A small floor robot needs an axle that joins each drive wheel to its output gear. Both are plastic, and both have square bores 3.96 mm across flats.

Measure from the seat on the wheel's free side, which faces the robot's middle, outward along the axle. The wheel's bore runs from 0 to 14.2 mm and is true from 4.5 to 10.3 mm. The gear's runs from 14.4 to 33.9 mm and is true from 22.8 to 28.6 mm; both open slightly toward their ends. The well's walls stand at −3.6 and 39.2 mm.

The axle is pushed in from the wheel side and must keep the wheel from coming off. Peak torque is 0.8 N m. At worst the whole loaded robot, 35 N, stands on one wheel, 10.2 mm inward of the nearest bearing's middle. Expect damp dirt and floor cleaner.

Quantity: 100,000 a year.

The bores ask for a 4 mm square, which gives 0.04 mm of interference. At 0.8 N m it sees 800 / (0.208 × 4³) = 60 MPa in torsion. Bending is worst when the turning square stands on a corner: it adds 35 N × 10.2 mm over 7.54 mm³, or 47 MPa. Cold-worked C10C steel carries both easily.

At 100,000 a year, cold heading makes the square and its head from wire in one sequence, without cutting. Toothed dies then press up the knurl on its corners. The head is 7.5 mm across and 1.6 mm thick. It bears on the wheel's seat and leaves 2 mm to the well wall.

The shank is 38 mm long, so it passes right through the gear and ends 1.2 mm before the far wall. Its corners are knurled where the gear grips, because otherwise the interference alone would have to hold the wheel on against side pulls. From 22.8 to 28.6 mm, six rows of ridges measure 5.9 mm across corners, where the plain square has 5.66 mm. They slope toward the tip, to go in, and are steep toward the head, to resist being drawn out. On the way they score the corners of the wheel's bore, so they are only 0.4 mm wide: the middle 3.4 mm of each flat stays whole to drive the wheel. Zinc plating, 5 µm thick, protects the steel from damp dirt.

The part in CadQuery (millimetres):

```python
"""Wheel axle. A knurl on its corners grips inside the gear."""

import cadquery as cq

SQUARE = 4
AXLE_L = 38

AXLE_HEAD = (7.5, 1.6)
length = AXLE_L
KNURL_D, KNURL_ROWS = 5.9, [22.8 + k for k in range(6)]  # across corners, and where each row of ridges starts
RIDGE_W, RIDGE_L, RIDGE_SLOPE = 0.4, 0.8, 5
RIDGE_AT = KNURL_D / 8**0.5 - RIDGE_W / 2

axle = cq.Workplane("XY").rect(SQUARE, SQUARE).extrude(length)
axle = axle.union(cq.Workplane("XY").circle(AXLE_HEAD[0] / 2).extrude(-AXLE_HEAD[1]))
for z in KNURL_ROWS:  # steep toward the head, sloping toward the tip
    ridges = (
        cq.Workplane("XY", origin=(0, 0, z))
        .rarray(2 * RIDGE_AT, 2 * RIDGE_AT, 2, 2)
        .rect(RIDGE_W, RIDGE_W)
        .extrude(RIDGE_L, taper=RIDGE_SLOPE)
    )
    axle = axle.union(ridges)

result = axle
```
